- The post carries one foot of a cooling pack that hangs in the open behind a drone's tail.
- It stands on the upper deck, the datum for heights, and reaches the underside of the tail rail at 262 mm. Both are 6061 and belong to a welded frame, aged afterwards to 170 MPa.
- Its rear face backs a 1 mm tail wall; the foot bears on the wall's other side.
- The foot has two M8 threads, 18 mm deep, one above the other at 152 and 242 mm. Screws can only be driven from inside the body.
- This post's share of the pack is 8.9 kg, centred 243 mm behind its rear face. A hard landing multiplies it to 1.5 kN.
- Rain and engine vibration.
- Needed: 30 a year.

The pack is a cantilever, so the post is loaded mainly in bending: 1.5 kN at 258 mm from its middle is 0.39 kN m. Held at deck and rail, it sees the most at the lower screw, 0.39 / 0.262 x 0.152 = 0.225 kN m.

I take solid 6061 flat bar, 30 mm deep toward the pack and 25 mm wide. With a 9 mm hole through it, the section modulus is 16 x 30² / 6 = 2,400 mm³. That gives 94 MPa against 170.

Solid bar also lets long M8 screws clamp straight through to the foot, where a hollow section would need sleeves. The two holes are plain, because the threads are in the foot. They are drilled after welding, so they stay in line with it. Sawing to 262 mm is the only other work.

The model, in CadQuery:

```python
"""Radiator post."""

import cadquery as cq

UNDER_DECK, DECK_T = 722, 6
DECK = UNDER_DECK + DECK_T
TOP = 1020
RAIL_H = 30
STAY_POST_W, STAY_POST_T, STAY_POST_L = 25, 30, TOP - RAIL_H - DECK
RADIATOR_BOLT_Z = (880, 970)
CLEAR = {3: 3.4, 4: 4.5, 5: 5.5, 6: 6.6, 8: 9, 10: 11}

RADIATOR_HOLES = [(0, z - DECK) for z in RADIATOR_BOLT_Z]

result = (
    cq.Workplane("XY")
    .box(STAY_POST_T, STAY_POST_W, STAY_POST_L, centered=(True, True, False))
    .faces(">X")
    .workplane(origin=(0, 0, 0))
    .pushPoints(RADIATOR_HOLES)
    .hole(CLEAR[8])
)
```
